This ring is the casing of one pump stage, and five identical ones stand on each other. Take z = 0 where a ring stands on the one below; the next stands at z = 27.

The top ring takes a 94.2 mm spigot, 8 mm long, from the pump head. Each joint has a 94 × 3 mm O-ring between z = 22 and 26, on a backing ring 3 mm high that we weld in. The lowest ring's outer corner centres in a coned seat, 98 to 100.6 mm. Three straps pass outside at radius 50.6 and press the stack with 7.5 kN.

Inside each of the lower three rings, an 88 mm impeller turns between z = 1.7 and 6.8; the upper two have none. Its wear ring's seat, 62 mm across, is welded on the floor, and its return vanes are welded under the next ring's floor, at that ring's z = −8. A 31 mm screw turns in the lowest ring's inlet. Coolant, 9.8 bar inside. 30,000 a year.

At 30,000 a year a drawn ring pays for its tools, and 304 resists coolant and welds well. One millimetre is enough: 0.98 MPa × 49.5 mm / 1 mm is 49 MPa of hoop stress.

The floor sits at the bottom of a 94.2 mm spigot, the same size as the head's, so every sealed joint is alike. Above it a shoulder steps out to 101 mm and carries the strap load to the ring below.

The top rim is rolled inward after the backing ring is welded in. It ends in a 94.3 mm mouth, so the next spigot has 0.1 mm of play. Its underside at z = 26 also closes the O-ring groove. The 2.4 mm left between spigot and wall squeezes the 3 mm cord by 20%. A 0.55 mm chamfer leads the spigot in.

The 33 mm inlet leaves 1 mm around the screw. It is pierced after drawing, so the draw can't distort it.

CAD program (OpenSCAD, mm):

```openscad
// Chamber. Its rim is rolled in and sized. The shoulder above stands on the rim, and the spigot centres in it.

$fn = 240;

STACK_R = 50.5;
PITCH = 27;
EYE_D = 33;
SPIGOT_H = 8;
SHEET = 0.8;
CHAMBER_T = 1;
SPIGOT_R = 47.1;
SPIGOT_PLAY = 0.05;
LIP_R = SPIGOT_R + SPIGOT_PLAY;
LIP_CHAMFER = 0.55;
ARC_STEPS = 20;
eps = 0.01;

CHAMBER_LINE = [
    [EYE_D / 2, -SPIGOT_H],
    [SPIGOT_R, -SPIGOT_H, 2.5],
    [SPIGOT_R, 0, SHEET],
    [STACK_R, 0, CHAMBER_T + SHEET],
    [STACK_R, PITCH, CHAMBER_T + SHEET],
    [LIP_R, PITCH]
];

function xy(p) = [p[0], p[1]];
function heading(a, b) = atan2(b[1] - a[1], b[0] - a[0]);
function left(angle) = [-sin(angle), cos(angle)];

// The arc at corner b of the line a, b, c, moved to the left by t.
function corner(a, b, c, t) =
    let (
        u = xy(b) - xy(a),
        v = xy(c) - xy(b),
        start = heading(a, b),
        turn = atan2(cross(u, v), u * v),
        side = sign(turn),
        r = b[2],
        centre = xy(b) - u / norm(u) * r * tan(abs(turn) / 2) + side * r * left(start)
    )
    [for (i = [0 : ARC_STEPS])
        centre - (side * r - t) * left(start + turn * i / ARC_STEPS)];

// A line with rounded corners [u, v, radius], moved to the left by t.
function rounded_line(points, t = 0) =
    let (n = len(points))
    concat(
        [xy(points[0]) + t * left(heading(points[0], points[1]))],
        [for (i = [1 : n - 2])
            each corner(points[i - 1], points[i], points[i + 1], t)],
        [xy(points[n - 1]) + t * left(heading(points[n - 2], points[n - 1]))]
    );

function reversed(list) = [for (i = [len(list) - 1 : -1 : 0]) list[i]];

// The section of a sheet that lies left of a line with rounded corners [u, v, radius].
module sheet(points, thickness) {
    polygon(concat(rounded_line(points), reversed(rounded_line(points, thickness))));
}

module chamber() {
    rotate_extrude()
        difference() {
            sheet(CHAMBER_LINE, CHAMBER_T);
            // lead-in for the spigot
            polygon([
                [LIP_R - eps, PITCH + eps],
                [LIP_R - eps, PITCH - LIP_CHAMFER - eps],
                [LIP_R + LIP_CHAMFER + eps, PITCH + eps]
            ]);
        }
}

chamber();
```
